This is the lower wall of the front portal on a crawler chassis: it lines the arch between the tracks and closes the undersides of the portal's feet. It fits between two side plates 108 mm apart and ends at the track beams' inner walls, ±550 mm from the centreline. The plates' lower edge is level at 664 mm above the ground between corners at ±163 mm, slopes out at 10 degrees from the vertical and runs level again at 325 mm. Two hangers of 60 mm square tube for a light attachment are fixed under the crown at ±70 mm. The portal sees up to 4 kN m, with its upper wall 90 mm away at the crown. Water gets into the feet, and 100 portals are built a year.

As the arch's lining, the strip works with the upper wall as one flange of a box. At 4 kN m it carries 44 kN, which is 69 MPa in a section of 108 by 6 mm, so S235 is enough and bends easily. It is laser-cut flat, with its holes, and formed on the brake.

All four bends have a 50 mm inside radius. The crown then stays flat to about ±121 mm, and the hangers, which reach ±100 mm, meet a flat face.

The feet are the lowest part of the closed box, so water collects there. A 10 mm hole in each sole, 40 mm in from the beam's wall, lets it out. The ends are cut square and butt against the beams.

The model, in CadQuery:

```python
"""Front inner strap."""

import math
import cadquery as cq

TRACK_X = 625
PLATE = 6
PORTAL_DEEP = 120
ARCH_X = 163
ARCH_Z = 664
SPLAY = 10
FRONT_FOOT = (325, 423)
KNEE_R = 50
DRAIN_D, DRAIN_FROM_BEAM = 10, 40  # in the soles
BEAM_W = 150
BEAM_X = TRACK_X - BEAM_W / 2  # the inboard wall
SIDES = (-1, 1)

STRAP_W = PORTAL_DEEP - 2 * PLATE


def tan(degrees):
    return math.tan(math.radians(degrees))


def both_sides(corners):
    """A symmetric line from its right half."""
    return corners + [(-x, y) for x, y in reversed(corners)]


def under_line(foot, inset):
    """The solid below the arch and the soles, or below the line so far inside the portal."""
    shift, sole = inset * tan((90 - SPLAY) / 2), foot[0]
    corners = both_sides([
        (BEAM_X, 0),
        (BEAM_X, sole + inset),
        (ARCH_X + (ARCH_Z - sole) * tan(SPLAY) + shift, sole + inset),
        (ARCH_X + shift, ARCH_Z + inset),
    ])
    return (
        cq.Workplane("XY")
        .polyline(corners).close()
        .extrude(STRAP_W / 2, both=True)
        .edges("|Z except (<X or >X)").edges("<Y").fillet(KNEE_R + PLATE - inset)
        .edges("|Z").edges(">Y").fillet(KNEE_R + inset)
    )


foot = FRONT_FOOT

strip = under_line(foot, PLATE).cut(under_line(foot, 0))

drains = (
    cq.Workplane("XZ", origin=(0, foot[0], 0))
    .pushPoints([(side * (BEAM_X - DRAIN_FROM_BEAM), 0) for side in SIDES])
    .circle(DRAIN_D / 2)
    .extrude(2 * PLATE, both=True)
)

result = strip.cut(drains)
```
